A machine vise turns on this base, which is bolted to a milling machine's table. Datum: centre of the underside, on the table.

- Table: 18 mm T-slots, M16 bolts. Two keys, 18 wide, 24 long and 11 high, each with a central M6x16 screw, must stand 6 mm into one slot.
- Vise body: sits on a flat top face of 140 mm radius and turns a full circle on a 30 mm pivot, pressed 24 mm deep into the centre.
- Lock: two DIN 787 M20 bolts at 121 mm radius, usable at any angle. Heads are 35 mm square and 14 high; each pulls 37.5 kN. Once they are in, a 50 mm DIN 443 core plug is pressed into their entry hole, flush with the slot's floor, so that a slack head can't drop in.
- The body's index line ends at the top face's edge. The angle must read to 1°.
- Coolant drips off the body at about 143 mm radius and must reach the table.
- Room: 60 mm high, 450 mm across.
- 1,500 a year, kept light.

The base needs a slot all round, pockets and a gutter, so it is a sand casting in ductile iron with its working faces turned.

It is 54 mm high. The T-slot has a 22 mm throat and a room 38 wide and 16 high under a 19 mm lip. One bolt loads each side of the lip with 18.75 kN over 35 mm, which is 28 MPa in shear. The heads enter through a 50 mm hole from below; across their chamfered corners they measure 47 mm.

Two ears carry open slots for the table bolts, 183 mm from the centre and in line with the keyways, so keys and bolts share one table slot. Draft opens the slots from 21 to 22.4 mm.

A cone falls from the top face's edge and carries 360 ticks in three lengths. Without figures the 36 long ticks look alike and the angle can't be read without counting, so figures 5 mm high stand below them, one every 10°, from 0 to 180 either way. The 0 is at 80° anticlockwise from the X axis, where the index line stands when the body lies along the keyways. The figures have straight strokes 1 mm wide, to suit the ticks' cutter. Coolant runs down the cone into a gutter that opens beside the ears. Four cored pockets under the top save about 4 kg.

The model, in build123d:

```python
"""Base."""

from math import acos, cos, hypot, radians, sin
from build123d import *

DRAFT, TROUGH_DRAFT, CAST_R, RIM_R, STOCK = 1.5, 6, 3, 2.5, 3
COARSE = {6: 1, 8: 1.25, 12: 1.75, 16: 2, 20: 2.5}  # ISO 261 pitches
TAP_DRILL = {6: 5, 8: 6.8, 12: 10.2, 16: 14}
BASE_H, BASE_R, FOOT_H = 54, 185, 22
EAR_R, EAR_ANGLE, EAR_W = 210, 24, 90
EAR_SLOT_W, EAR_SLOT_AT = 21, 183  # for M16 table bolts; the draft opens it to 22.4
EAR_SEAT_Z = 23  # the ears' tops are turned flat for M16 washers, ISO 7089 or DIN 6340
GUTTER_IN, GUTTER_OUT, GUTTER_DEEP = 160, 175, 9
DRUM_R, CONE_Z, CONE_R, TOP_R = 155, 32, 152, 140
TICK_L = {1: 4, 5: 6, 10: 8}  # height of the tick at every 1st, 5th and 10th degree
TICK_W, TICK_DEEP = 1, 0.3  # as wide as the finest cutter
INDEX_ANGLE = 80  # the body's index line stands here when the body lies along the keyways
FIGURE_Z, FIGURE_PITCH = 42, 1.75  # height of the figures' middle, and degrees from digit to digit
STROKES = [(0, 2), (0, 0), (0, -2), (-1, 1), (1, 1), (-1, -1), (1, -1)]  # three level ones, then four upright ones
DIGITS = ["023456", "46", "01245", "01246", "1346", "01236", "012356", "046", "0123456", "012346"]  # the strokes of 0 to 9
BOLT_R = 121
THROAT_W, ROOM_W, ROOM_Z, LIP_Z = 22, 38, 19, 35  # throat and head room of T-slot 22, ISO 299
ENTRY_D, ENTRY_ANGLE = 50, 45  # the T-bolts go in from below
WEB_IN, WEB_OUT, WEB_RIB, WEB_DEEP = 36, 86, 16, 36  # lightening pockets
PIVOT_D = 30
PIVOT_IN = 24
KEY_W = 18
KEY_IN = 5
KEY_AT = 149
KEYWAY_FROM = 128
KEY_SCREW = 6
KEY_THREAD = 13.5
SLOT_R = 7
EDGE = 0.5
CONE_SLOPE = (CONE_R - TOP_R) / (BASE_H - CONE_Z)
TICK_R = TOP_R + TICK_W / 2 - TICK_DEEP
FROM_TOP = (Align.CENTER, Align.CENTER, Align.MAX)
SIDES = (-1, 1)


def level(edges, z):
    """The edges that lie flat at height z."""
    return edges.filter_by(Plane.XY).filter_by_position(Axis.Z, z - 0.01, z + 0.01)


def turned(*profile, mode=Mode.ADD):
    """Revolves a profile of (radius, z) points about Z."""
    with BuildSketch(Plane.XZ) as section:
        Polygon(*profile, align=None)
    revolve(section.sketch, mode=mode)


def tapped_hole(d, depth):
    """A blind thread with a chamfered mouth; the tap drill goes three pitches deeper."""
    CounterSinkHole(d / 2, d / 2 + EDGE, depth, 90)
    Cylinder(TAP_DRILL[d] / 2, depth + 3 * COARSE[d], align=FROM_TOP, mode=Mode.SUBTRACT)


def keyways(start, end, key_at, angle):
    """Two seats for the table keys, in line across an underside."""
    with BuildSketch() as seats:
        with PolarLocations((start + end) / 2, 2, angle):
            RectangleRounded(end - start, KEY_W, SLOT_R)
    extrude(seats.sketch, amount=KEY_IN, mode=Mode.SUBTRACT)
    with PolarLocations(key_at, 2, angle), Locations(Location((0, 0, KEY_IN), (180, 0, 0))):
        tapped_hole(KEY_SCREW, KEY_THREAD)


def tick_length(degree):
    return max(length for step, length in TICK_L.items() if degree % step == 0)


def digit_cutter(strokes):
    """Cuts a digit, 5 strokes high and 3 wide, square into the cone at the X axis; the real cutter rounds the corners."""
    cone = Plane((TOP_R + (BASE_H - FIGURE_Z) * CONE_SLOPE, 0, FIGURE_Z), x_dir=(0, 1, 0), z_dir=(1, 0, CONE_SLOPE))
    with BuildSketch(cone.offset(-TICK_DEEP)) as digit:
        for x, y in [STROKES[int(n)] for n in strokes]:
            with Locations((x * TICK_W, y * TICK_W)):
                Rectangle(TICK_W if x else 3 * TICK_W, 3 * TICK_W if x else TICK_W)
    return Solid.extrude(digit.sketch.face(), Vector(1, 0, CONE_SLOPE))


def lozenge(radius):
    """A circle drawn out along X by the tangents that run to the ears."""
    touch = radians(EAR_ANGLE) + acos(BASE_R / EAR_R)
    x, y, tip = radius * cos(touch), radius * sin(touch), radius / cos(touch)
    Circle(radius)
    Polygon((tip, 0), (x, y), (-x, y), (-tip, 0), (-x, -y), (x, -y), align=None)


def base_casting():
    with BuildPart() as part:
        with BuildSketch(Plane.XY.offset(-STOCK)) as foot:
            lozenge(BASE_R)
            Circle(EAR_R, mode=Mode.INTERSECT)
            fillet(foot.vertices().filter_by(lambda v: hypot(v.X, v.Y) > EAR_R - EDGE), 2 * CAST_R)
        extrude(amount=STOCK + FOOT_H, taper=DRAFT)
        turned((0, FOOT_H), (DRUM_R + 1, FOOT_H), (DRUM_R, CONE_Z), (TOP_R + STOCK - 1, BASE_H + STOCK), (0, BASE_H + STOCK))
        with BuildPart(mode=Mode.SUBTRACT) as gutter:
            with BuildSketch(Plane.XY.offset(FOOT_H - GUTTER_DEEP)):
                lozenge(GUTTER_OUT)
                Circle(GUTTER_IN, mode=Mode.SUBTRACT)
                Rectangle(4 * EAR_R, EAR_W, mode=Mode.SUBTRACT)
            extrude(amount=GUTTER_DEEP + 1, taper=-TROUGH_DRAFT)
            fillet(level(gutter.edges(), FOOT_H - GUTTER_DEEP), CAST_R + 1)
        fillet(level(part.edges(), FOOT_H).filter_by(lambda e: not e.is_closed), RIM_R)
        # Each ear's bolt seat and slot
        with BuildSketch(Plane.XY.offset(FOOT_H)):
            Circle(EAR_R - CAST_R - EDGE)
            Circle(GUTTER_IN, mode=Mode.SUBTRACT)
            Rectangle(2 * EAR_R, EAR_W - 3 * CAST_R, mode=Mode.INTERSECT)
        extrude(amount=EAR_SEAT_Z + STOCK - FOOT_H, taper=45)
        with BuildSketch(Plane.XY.offset(-STOCK)):
            with PolarLocations(EAR_SLOT_AT + EAR_SLOT_W, 2):
                SlotCenterToCenter(2 * EAR_SLOT_W, EAR_SLOT_W)
        extrude(amount=EAR_SEAT_Z + 2 * STOCK, taper=-DRAFT, mode=Mode.SUBTRACT)
    return part.part


def base_pockets(bottom):
    """Four cored sectors under the top face."""
    with BuildPart() as part:
        with BuildSketch(Plane.XY.offset(bottom)) as sectors:
            Circle(WEB_OUT)
            Circle(WEB_IN, mode=Mode.SUBTRACT)
            with PolarLocations(0, 2, angular_range=180):
                Rectangle(2 * BASE_R, WEB_RIB, mode=Mode.SUBTRACT)
            fillet(sectors.vertices(), 3 * CAST_R)
        extrude(amount=WEB_DEEP - bottom)
        fillet(level(part.edges(), WEB_DEEP), 2 * CAST_R)
    return part.part


BASE_STEP = [(CONE_R, CONE_Z), (DRUM_R + STOCK, CONE_Z), (DRUM_R + STOCK, EAR_SEAT_Z), (EAR_R, EAR_SEAT_Z)]
T_SLOT = [(BOLT_R + s * w / 2, z) for s in SIDES
          for w, z in ((THROAT_W, BASE_H + STOCK), (THROAT_W, LIP_Z), (ROOM_W, LIP_Z), (ROOM_W, ROOM_Z))[::-s]]

with BuildPart() as part:
    add(base_casting())
    add(base_pockets(-STOCK), mode=Mode.SUBTRACT)
    split(bisect_by=Plane.XY)
    turned((0, BASE_H), (TOP_R, BASE_H), *BASE_STEP, (EAR_R, 2 * BASE_H), (0, 2 * BASE_H), mode=Mode.SUBTRACT)
    turned(*T_SLOT, mode=Mode.SUBTRACT)
    with Locations((0, 0, BASE_H)):
        CounterSinkHole(PIVOT_D / 2, PIVOT_D / 2 + EDGE, PIVOT_IN, 90)
    with PolarLocations(BOLT_R, 1, ENTRY_ANGLE):
        Hole(ENTRY_D / 2, ROOM_Z + 1)
    keyways(KEYWAY_FROM, EAR_R, KEY_AT, 0)
    # A tick at each degree, down the cone from its top edge
    spot = Face(Wire.make_circle(TICK_W / 2, Plane((TICK_R - CONE_SLOPE, 0, BASE_H + 1))))
    add([Solid.extrude(spot, Vector(CONE_SLOPE, 0, -1) * (tick_length(a) + 1)).rotate(Axis.Z, a) for a in range(360)], mode=Mode.SUBTRACT)
    # Figures below the long ticks, from 0 to 180 either way
    cutters = [digit_cutter(strokes) for strokes in DIGITS]
    figures = [(a, str(abs(a))) for a in range(-170, 181, 10)]
    add([cutters[int(d)].rotate(Axis.Z, INDEX_ANGLE + a + (i - (len(text) - 1) / 2) * FIGURE_PITCH)
         for a, text in figures for i, d in enumerate(text)], mode=Mode.SUBTRACT)

result = part.part
```
